We want a shaft that carries a nutrunner's whole output, 33 N m both ways at up to 740 rpm, and lets strain gauges read it. The bridge should give at least 1 mV/V at full torque.

Positions from the rear end, in mm. Both ends are splined, 22 teeth, module 0.5: a gearbox hub engages 0 to 9, and a customer's coupling slides on at the front, where the shaft ends at 163. The housing's front face is at 150. A lip seal runs on 15 diameter at 25 to 30. Ball bearings of 15 bore sit at 39 to 46, floating, and at 134.5 to 143.5, locating.

Two gauges, 10 long, go on opposite sides at 78. A sleeve of 17 bore surrounds them from 50 to 106 and needs a stop at its rear end; a hub of 15 bore fills 109 to 134.5. One M3 set screw turns each, at 61.5 and 112. We build 1,000 spindles a year.

Gauges want an evenly strained, elastic surface, and the seal and splines want a hard one. 420 stainless, hardened through to 48 HRC, gives both. It is turned, hobbed at both ends and ground between centres.

The gauged neck is 12 mm across and 12 mm long, with 10 mm blend radii. Shear is 16 x 33,000 / (π x 12³) = 97 MPa, which gives about 1.2 mV/V. The weakest places are the 9.6 mm necks where the hob runs out, at 190 MPa; their corners have 0.5 mm fillets.

Diameters step so that everything slides on from its own end. A 19 mm collar at 46 to 50 stops the rear bearing on one side and the sleeve on the other. The 17 mm land ends at 109, where its shoulder takes the hub. A circlip groove in front of the second bearing holds hub and bearing against that shoulder. Flats 0.5 mm deep under the set screws keep their burrs off the ground seats.

CAD program (build123d, mm):

```python
"""Measuring shaft. The whole tightening torque twists its neck, which carries the strain gauges.

A name that ends in _Z is a station from the spindle's rear face. The shaft's rear end is at station 251, and is z = 0 of the solid."""

import math
from build123d import *

STUB_END_Z = 414
EDGE, LEAD = 0.5, 0.3  # broken edges; small lead-ins
SLIP = 0.03  # a pilot is this much under its bore
SNUG = 0.005
BEARINGS = {"688": (8, 16, 5), "6900": (10, 22, 6), "6902": (15, 28, 7), "6804": (20, 32, 7), "6002": (15, 32, 9)}  # bore, outside, width
SHAFT_CLIPS = {15: (1, 14.3, 3.6, 2.2, 1.7, 3.3), 20: (1.2, 19, 4, 2.6, 2, 3.6)}  # DIN 471: thick, groove, lug, back, hole, gap
CLIP_PLAY = 0.1  # a groove is this much wider than its clip
SET_FLAT_DEEP = 0.5
SET_FLAT_L = 4
CENTRE_D = 2.5
MODULE = 0.5
BACKLASH = 0.03
SPLINE_TEETH = 22
SPLINE_NECK_D = 9.6
SPLINE_D = MODULE * (SPLINE_TEETH + 2)
SHAFT_Z, SHAFT_SPLINE_END_Z, JOURNAL_Z, JOURNAL_END_Z, STUB_Z = 251, 262, 270, 397, 404
JOURNAL_D, COLLAR_D, LAND_D = BEARINGS["6002"][0] + SNUG, 19, 17
GAUGE_D, GAUGE_L, GAUGE_BLEND = 12, 12, 10  # the measuring neck
UNDERCUT_R, UNDERCUT_DEEP = 0.5, 0.3  # the radius in the splined ends' necks and in the reliefs at the shoulders, and the reliefs' depth
SHAFT_BEARING_Z = 290
OUT_BEARING_Z = 385.5
COIL_Z = 301
COILS_L = 56
SLEEVE_SCREW_Z = 312.5
GAUGE_Z = COIL_Z + COILS_L / 2
HUB_Z = 360
HUB_SCREW_Z = 363
BOTTOM = (Align.CENTER, Align.CENTER, Align.MIN)


def polar(r, degrees):
    return r * math.cos(math.radians(degrees)), r * math.sin(math.radians(degrees))


def contour(origin, *corners):
    """A turned contour as (diameter, z) from its piece's origin. A corner is (diameter, station), or (diameter, station, chamfer)."""
    points = []
    for k, (d, z, *broken) in enumerate(corners):
        if not broken:
            points.append((d, z - origin))
            continue
        inward = -1 if k in (0, len(corners) - 1) and broken[0] > 0 else 1  # at an end face; a bore's chamfer is negative
        for other in (k - 1, k + 1):
            to_d, to_z = corners[other][:2] if 0 <= other < len(corners) else (d + inward, z)
            step = abs(broken[0]) / math.hypot((to_d - d) / 2, to_z - z)
            points.append((d + (to_d - d) * step, z + (to_z - z) * step - origin))
    return [(round(d, 3), round(z, 3)) for d, z in points]


def half_section(outside, inside=None):
    """The face that is revolved, between an outer and an inner contour."""
    inside = inside or [(0, outside[0][1]), (0, outside[-1][1])]
    with BuildSketch(Plane.XZ) as section:
        with BuildLine():
            Polyline(*[(d / 2, z) for d, z in [*outside, *reversed(inside)]], close=True)
        make_face()
    return section.sketch


def centres(outside):
    """The inner contour of a shaft that is ground between 60 degree centres."""
    deep, length = CENTRE_D / 2 / math.tan(math.radians(30)), outside[-1][1]
    return [(CENTRE_D, 0), (0, deep), (0, length - deep), (CENTRE_D, length)]


def groove_section(grooves):
    """The faces of grooves (diameter, other diameter, z, width), for a revolved cut."""
    with BuildSketch(Plane.XZ) as section:
        for d, other, z, width in grooves:
            with Locations(((d + other) / 4, z + width / 2)):
                Rectangle(abs(d - other) / 2, width)
    return section.sketch


def shaft_clip_groove(shaft, z):
    return shaft + SNUG, SHAFT_CLIPS[shaft][1], z, SHAFT_CLIPS[shaft][0] + CLIP_PLAY


def set_screw_place(x, z):
    """On the -x side, with its z pointing outward."""
    return Location(Plane((x, 0, z), x_dir=(0, 0, 1), z_dir=(-1, 0, 0)))


def flank(teeth, shift, thicker, low, high):
    """Three points (radius, angle from the tooth's middle) of a 20 degree involute between two radii."""
    pressure, pitch = math.radians(20), MODULE * teeth / 2
    base = pitch * math.cos(pressure)
    involute = lambda a: math.tan(a) - a
    half = (MODULE * (math.pi / 2 + 2 * shift * math.tan(pressure)) + thicker) / (2 * pitch) + involute(pressure)
    low = max(low, base)
    return [(r, math.degrees(half - involute(math.acos(base / r)))) for r in (low, (low + high) / 2, high)]


def toothed(teeth, shift=0.0, thicker=-BACKLASH, root_d=None, tip_d=None, turn=0.0):
    """The outline of a wheel with a tooth on +x; with its own root and tip, the room inside a ring gear or a hub."""
    root = (root_d or MODULE * (teeth - 2.5 + 2 * shift)) / 2
    side = flank(teeth, shift, thicker, root, (tip_d or MODULE * (teeth + 2 + 2 * shift)) / 2)
    foot, step = side[0][1], 360 / teeth
    with BuildSketch() as wheel:
        with BuildLine():
            for middle in (turn + k * step for k in range(teeth)):
                for way in (-1, 1):
                    ThreePointArc(*[polar(r, middle + way * a) for r, a in side])
                    if side[0][0] > root:
                        Line(polar(root, middle + way * foot), polar(side[0][0], middle + way * foot))
                ThreePointArc(*[polar(side[2][0], middle + way * side[2][1]) for way in (-1, 0, 1)])
                ThreePointArc(*[polar(root, middle + a) for a in (foot, step / 2, step - foot)])
        make_face()
    return wheel.sketch


def tooth_gaps(teeth, shift, z):
    """What the hob takes from a blank, at height z."""
    with BuildSketch(Plane.XY.offset(z)) as gaps:
        Circle(MODULE * (teeth + 4) / 2)
        add(toothed(teeth, shift, tip_d=MODULE * (teeth + 2.1 + 2 * shift)), mode=Mode.SUBTRACT)
    return gaps.sketch


OUT_CLIP_Z = OUT_BEARING_Z + BEARINGS["6002"][2]
SHAFT_COLLAR_Z = SHAFT_BEARING_Z + BEARINGS["6902"][2]
SHAFT_OUT = contour(SHAFT_Z, (SPLINE_D, SHAFT_Z, EDGE), (SPLINE_D, SHAFT_SPLINE_END_Z), (SPLINE_NECK_D, SHAFT_SPLINE_END_Z), (SPLINE_NECK_D, JOURNAL_Z), (JOURNAL_D, JOURNAL_Z, 1),
                    (JOURNAL_D, SHAFT_COLLAR_Z), (COLLAR_D, SHAFT_COLLAR_Z), (COLLAR_D, COIL_Z), (LAND_D - SLIP, COIL_Z), (LAND_D - SLIP, HUB_Z, LEAD), (JOURNAL_D, HUB_Z),
                    (JOURNAL_D, JOURNAL_END_Z, LEAD), (SPLINE_NECK_D, JOURNAL_END_Z), (SPLINE_NECK_D, STUB_Z), (SPLINE_D, STUB_Z), (SPLINE_D, STUB_END_Z, 0.8))
SHAFT_GROOVES = [shaft_clip_groove(15, OUT_CLIP_Z - SHAFT_Z)]
UNDERCUTS = [(JOURNAL_D, SHAFT_COLLAR_Z - UNDERCUT_R - SHAFT_Z), (LAND_D, COIL_Z + UNDERCUT_R - SHAFT_Z), (JOURNAL_D, HUB_Z + UNDERCUT_R - SHAFT_Z)]
SHAFT_FLATS = [(SET_FLAT_DEEP - d / 2, z) for d, z in ((LAND_D, SLEEVE_SCREW_Z), (BEARINGS["6002"][0], HUB_SCREW_Z))]  # for the set screws of sleeve and hub: height, station
SPLINES = [(0, SHAFT_SPLINE_END_Z + UNDERCUT_R - SHAFT_Z), (STUB_Z - UNDERCUT_R - SHAFT_Z, STUB_END_Z - SHAFT_Z)]

with BuildPart() as shaft:
    revolve(half_section(SHAFT_OUT, centres(SHAFT_OUT)), Axis.Z)
    fillet(shaft.edges().filter_by(GeomType.CIRCLE).filter_by(lambda edge: math.isclose(2 * edge.radius, SPLINE_NECK_D)), UNDERCUT_R)
    revolve(groove_section(SHAFT_GROOVES), Axis.Z, mode=Mode.SUBTRACT)
    with BuildSketch(Plane.XZ), Locations(*[(d / 2 - UNDERCUT_DEEP + UNDERCUT_R, z) for d, z in UNDERCUTS]):
        SlotCenterPoint((UNDERCUT_R, 0), (0, 0), 2 * UNDERCUT_R)
    revolve(axis=Axis.Z, mode=Mode.SUBTRACT)
    with BuildSketch(Plane.XZ), Locations((GAUGE_D / 2 + GAUGE_BLEND, GAUGE_Z - SHAFT_Z)):
        SlotCenterToCenter(GAUGE_L, 2 * GAUGE_BLEND, rotation=90)
    revolve(axis=Axis.Z, mode=Mode.SUBTRACT)
    for start, end in SPLINES:
        extrude(tooth_gaps(SPLINE_TEETH, 0, start), amount=end - start, mode=Mode.SUBTRACT)
    with Locations(*[set_screw_place(x, z - SHAFT_Z) for x, z in SHAFT_FLATS]):
        Box(SET_FLAT_L, LAND_D, LAND_D, align=BOTTOM, mode=Mode.SUBTRACT)

result = shaft.part
```
